The rotor shaft of a 550-class model helicopter carries 6.5 N m at 2,200 rpm, and 150 N of lift in either direction. All heights are from its lower end. The gear's sleeve, a belt pulley and the rotor hub have 10 mm bores, and each is held by a 3 mm cross bolt, at 4.8, 54.6 and 188 mm. Two bearings with 10 mm bores sit at 68 to 73 and 124.5 to 129.5 mm. A collar with a 10 mm bore, held by two M3 set screws, stands on the upper one from 129.5 to 135.5 mm and keeps the shaft from sliding down. A plastic ball with a 10.05 mm bore slides up and down around 156 mm. The hub's blind bore ends at 195 mm. The shaft is drawn out upward to change the gear, and 400 are needed a year.

Everything threads over this shaft and a ball slides on it, so it keeps one diameter, 10 mm, from end to end. That also lets it be drawn out upward, and ground in one pass. It is 194 mm long, 1 mm short of the hub's blind end, with 0.5 mm chamfers to lead it through the bearings.

The shaft is turned from 42CrMo4, then hardened and ground. A 6.5 mm bore takes out about 50 g and leaves 69 g. Torsion in the plain tube is then 40 MPa.

The cross holes are the hard spots. At the middle of the 1.75 mm wall the torque pushes with 6.5 N m / 8.25 mm = 790 N on each side, or 150 MPa on 1.75 x 3 mm. Hardened steel bears that; soft steel would let the holes wear oval as the torque comes and goes. They are reamed to 3 mm for the bolts' plain shanks.

The model, in OpenSCAD:

```openscad
// Mast.

$fn = 96;
eps = 0.01;

MOUTH = 0.2;  // lead-in chamfers on reamed holes

MAST_D = 10;
BOLT_D = 3;
MAST_Z = 103;
MAST_L = 194;
MAST_BORE = 6.5;
SLEEVE_BOLT_Z = 107.8;
PULLEY_BOLT_Z = 157.6;
HEAD_BOLT_Z = 291;
MAST_EDGE = 0.5;

// A tube along z with its outer corners chamfered.
module tube(d, bore, length, edge) {
    rotate_extrude()
        polygon([
            [bore / 2, 0],
            [d / 2 - edge, 0],
            [d / 2, edge],
            [d / 2, length - edge],
            [d / 2 - edge, length],
            [bore / 2, length]
        ]);
}

// A reamed through hole from the origin up z, with a lead-in chamfer at its mouth.
module ream(d, depth) {
    rotate_extrude()
        polygon([
            [0, -eps],
            [d / 2 + MOUTH, -eps],
            [d / 2 + MOUTH, 0],
            [d / 2, MOUTH],
            [d / 2, depth + eps],
            [0, depth + eps]
        ]);
}

difference() {
    tube(MAST_D, MAST_BORE, MAST_L, MAST_EDGE);

    for (z = [SLEEVE_BOLT_Z, PULLEY_BOLT_Z, HEAD_BOLT_Z])
        translate([0, MAST_D / 2, z - MAST_Z])
            rotate([90, 0, 0])
                ream(BOLT_D, MAST_D);
}
```
